- Second support of a robot's wrist, which swings in a fork. A reducer carries it on the far side; this piece carries the near side.
- Datum: outer face of the near fork cheek, on the bend axis; depths go inward.
- Cheek: 6 thick, hole Ø26, four M3 threads on Ø34 at 45°.
- Bearing in the wrist: 25 x 32 x 4, lying from depth 6.5 to 10.5.
- The two sides of the fork are bored separately, so the piece must not force the bearing out of line.
- Motor leads pass through the middle, inside a flanged nylon bush of Ø20 outside.
- Leads coil flat over the cheek: nothing, screw heads included, may rise more than 4 mm.
- It must come off for service with the wrist in place.
- Load: up to 800 N sideways in a crash. ±120° of swing.

If the cheek's hole located this piece, any error between the two borings would load the bearing. So the bearing locates it: the journal slides into the bearing first, and only then is the flange screwed down. The cheek's hole leaves 0.5 mm all round, and the Ø3.4 screw holes allow 0.2 each way.

It is turned from C45 bar, and the journal is ground to Ø24.98 for a sliding fit. The journal is 10.5 long, which takes it to the bearing's inner end. A Ø20 bore for the bush leaves a 2.5 mm wall. On the bearing's width 800 N presses with only about 800 / (25 x 3.5) = 9 MPa. The bearing's middle lies 8.5 mm from the flange and the tube's section modulus is 900 mm³, so the wall bends at about 800 x 8.5 / 900 = 8 MPa and is ample. As the cheek's hole doesn't touch the journal, friction under the flange must hold the 800 N: four M3 screws of class 10.9, tightened to 1.2 N m, clamp with about 2000 N each, and at a friction of 0.15 they hold 4 x 2000 x 0.15 = 1200 N.

The flange is Ø41 and 2 thick. That seats the button heads fully, and with them it rises to 3.7 mm, under the coil of leads. Four screws out, and it pulls off outward.

The model, in CadQuery:

```python
"""Trunnion."""

import cadquery as cq

CLEARANCE = {2.5: 2.9, 3: 3.4, 4: 4.5, 5: 5.5, 8: 9}
LEAD_IN = 0.5
SLIP_FIT = 0.02
BEAM_FLAT = 60
SUPPORT_BEARING, SUPPORT_DEPTH = (25, 32, 4), 3.5
TRUNNION_BORE = 20
TRUNNION_FLANGE = (41, 2)
TRUNNION_SCREWS = (34, 4, 45)  # bolt circle: diameter, count, start angle
WRIST_WIDTH = 46

start = (WRIST_WIDTH - BEAM_FLAT) / 2 - SUPPORT_DEPTH
flange_d, flange_thickness = TRUNNION_FLANGE
screw_circle, screw_count, screw_start = TRUNNION_SCREWS

# flange
body = (
    cq.Workplane("XY")
    .circle(flange_d / 2)
    .extrude(flange_thickness)
    .edges("%CIRCLE")
    .chamfer(LEAD_IN)
)

# journal for the support bearing
journal = (
    cq.Workplane("XY")
    .circle((SUPPORT_BEARING[0] - SLIP_FIT) / 2)
    .extrude(start)
    .faces("<Z")
    .edges()
    .chamfer(LEAD_IN)
)

# bore, with a lead-in at both ends
body = (
    body.union(journal)
    .faces(">Z")
    .workplane(origin=(0, 0, flange_thickness))
    .hole(TRUNNION_BORE)
    .edges("%CIRCLE")
    .edges(cq.selectors.RadiusNthSelector(0))
    .chamfer(LEAD_IN)
)

# screw holes through the flange
result = (
    body.faces(">Z")
    .workplane(origin=(0, 0, flange_thickness))
    .polarArray(screw_circle / 2, screw_start, 360, screw_count)
    .hole(CLEARANCE[3])
)
```
